- Purpose: holds the 3 mm glass-filled nylon ledge of a drone's body down on an aluminium beam.
- Two M5 bolts come up through beam and ledge, 22 mm either side of the datum. Their nuts are 8 mm across flats.
- In the ledge each bolt passes an aluminium sleeve, 8.1 mm outside and flush with the ledge's top.
- The beam below reaches 16 mm inboard and 9 mm outboard of the bolts' line.
- At half of the places a 7.8 mm post rises from the ledge, 3 mm inboard of the datum.
- Load: with two rotors at peak, the ledge lifts with up to 1.1 kN at one bolt.
- Damp air with traces of spray.
- 1,600 a year, one kind for all places.

Without this piece the nuts would sit on the sleeves and hold hardly any of the ledge, because the sleeve is as wide as the nut. The bar bridges from sleeve to plastic.

It is 23 x 60 mm, laser-cut from 3 mm 6061-T6 and anodised. At 1.1 kN, half the load presses on each side of the bolt's line, about 5.75 mm out: 550 × 5.75 = 3,160 N mm. Between the holes and the end, 21 mm of length resists it, so the stress is about 100 MPa, well under the alloy's yield near 275 MPa.

The bolt holes are 5.5 mm. A third hole of 9 mm, 3 mm off the middle, clears the post by 0.6 mm all round. Every bar has it, so one part serves all four places. The corners have a 4 mm radius.

CAD program (CadQuery, mm):

```python
"""Ledge bar. Holds the body's ledge down on the beam, from 11.5 mm inboard of the bolts' line to the beam's outer edge; x points outboard."""

import cadquery as cq

BOLT_X = 109
BOLT_SPREAD = 22
BAR = (23, 60)
BAR_T = 3
PLATE_R = 4
TRAY_POSTS = [(106, -128), (-106, -128), (72, -205), (-72, -205)]
SIDES = (1, -1)
BAR_HOLES = [(0, s * BOLT_SPREAD, 5.5) for s in SIDES] + [(TRAY_POSTS[0][0] - BOLT_X, 0, 9)]

plate = (
    cq.Workplane("XY")
    .box(*BAR, BAR_T, centered=(True, True, False))
    .edges("|Z")
    .fillet(PLATE_R)
)
for x, y, d in BAR_HOLES:
    plate = plate.cut(cq.Workplane("XY").center(x, y).circle(d / 2).extrude(BAR_T))

result = plate
```
